This plate closes the left side of a small tracked robot's welded hull and carries that side's running gear. Positions are (rearward of mid-length, above ground) in mm. It fits inside a bent tub whose inner faces lie at ±319.5 and at height 34.5, with 39.5 corner radii; the top edge is at 187, stepping down to 160 ahead of -228. A drive housing with a 65.85 pilot enters from outside at (260, 85), its O-ring's 2 mm groove centred 3 mm inside; six M4 screws, two level with it, and a 4 mm dowel on top share a 77 circle. M6 fixings are needed at (-307, 85), (-170, 85), (-133, 71 and 99), (-109, 65), (-75, 65), (75, 65) and (109, 65), and M4 for a fender at height 179, every 112 from -200 to 248. The idler pulls with up to 930 N, 45 mm outboard. Rain and grit; 100 a year.

Drive, idler and rollers must stand on one plane, and welding will pull the plate out of true. I cut it by laser from 6 mm 5052, which welds well, and face it to 5.5 mm after welding. The bore and the small holes are also machined then, so their places don't depend on the weld.

At 5.5 mm the O-ring's 2 mm groove, from 2 to 4 mm deep, lies wholly inside the 66 mm bore. A 0.8 mm chamfer at the outer edge leads the ring in. M4 threads get almost eight turns, enough for drive and fender. M6 would get fewer than six, so its eight places are 8.7 mm holes for clinched nuts, which can be closed at the back against water. The bore keeps 17.5 mm of plate below it.

The model, in build123d:

```python
"""Left side plate. Drawn flat, with its inner face on z = 0: x runs rearward from mid-length, y up from the ground."""

import math
from build123d import *

HULL_Y = 322
BELLY_Z, NOSE_Z, DECK_Z = 32, 160, 198
BELLY_R = 42
SKIN = 3
PLATE = 6
TUB_T = 2.5
STEP_Y = -228  # the hull steps up to the deck here
GASKET_GAP = 2
RIM_TOP = DECK_Z - SKIN - GASKET_GAP
RIM_Z = RIM_TOP - PLATE
SIDE_T = PLATE - 0.5  # each side is faced, bored and drilled on the welded hull, so that drive, idler and rollers stand on one plane
FENDER_SCREW_YS, FENDER_SCREW_Z = [-200 + 112 * k for k in range(5)], 179
AXLE_Y, AXLE_Z = 260, 85
WHEEL_R = 74
DRIVE_BORE = 66
DRIVE_LEAD_IN = 0.8
FLANGE_PCD = 77
DRIVE_DOWEL = (0, FLANGE_PCD / 2)
DOWEL_HOLE = 4.02
SLIDER_SCREWS = (-47, 90)
JACK_AT = 127
JACK_SCREW_Y = 14
ROLLER_Y = 92
ROLLER_D = 60
ROLLER_Z = AXLE_Z - WHEEL_R + ROLLER_D / 2
BRACKET_HOLES = [(17, 24), (-17, 24)]
CLINCH = {3: (4.2, 6.3, 1.5), 4: (5.4, 7.9, 2), 6: (8.7, 11, 4)}  # hole, body, height
DOWN = (Align.CENTER, Align.CENTER, Align.MAX)


def circle(pcd, count, start=0):
    return [(pcd / 2 * math.cos(a), pcd / 2 * math.sin(a)) for a in (math.radians(start + 360 * k / count) for k in range(count))]


def pegs(places, d, depth):
    """Holes of one size as a cutter: each runs depth along -z of its place."""
    with BuildPart() as cutter:
        with Locations(*places):
            Cylinder(d / 2, depth, align=DOWN)
    return cutter.part


def on(points, z, flip=False):
    """Places on a level face; their z points up, or down if flipped."""
    return [Pos(x, y, z) * Rot(180 * flip, 0, 0) for x, y in points]


SIDE_NUTS = ([(x - AXLE_Y, AXLE_Z) for x in SLIDER_SCREWS] + [(JACK_AT - AXLE_Y, AXLE_Z + s * JACK_SCREW_Y) for s in (1, -1)]
             + [(s * ROLLER_Y + y, ROLLER_Z + z) for s in (1, -1) for y, z in BRACKET_HOLES])
SIDE_TAPS = [(AXLE_Y + y, AXLE_Z + z) for y, z in circle(FLANGE_PCD, 6)] + [(y, FENDER_SCREW_Z) for y in FENDER_SCREW_YS]
SIDE_DOWEL = (AXLE_Y + DRIVE_DOWEL[0], AXLE_Z + DRIVE_DOWEL[1])

end, low = HULL_Y - TUB_T, BELLY_Z + TUB_T
with BuildPart() as plate:
    with BuildSketch() as outline:
        Polygon((-end, low), (end, low), (end, RIM_Z), (STEP_Y, RIM_Z), (STEP_Y, NOSE_Z), (-end, NOSE_Z), align=None)
        fillet(outline.vertices().group_by(Axis.Y)[0], BELLY_R - TUB_T)
    extrude(amount=SIDE_T)
    add(pegs(on([(AXLE_Y, AXLE_Z)], SIDE_T), DRIVE_BORE, SIDE_T), mode=Mode.SUBTRACT)
    chamfer(plate.edges().filter_by(GeomType.CIRCLE).group_by(SortBy.RADIUS)[0].group_by(Axis.Z)[-1], DRIVE_LEAD_IN)  # leads the O-ring in
    for points, d in ((SIDE_NUTS, CLINCH[6][0]), (SIDE_TAPS, 4), ([SIDE_DOWEL], DOWEL_HOLE)):
        add(pegs(on(points, SIDE_T), d, SIDE_T), mode=Mode.SUBTRACT)

result = plate.part
```
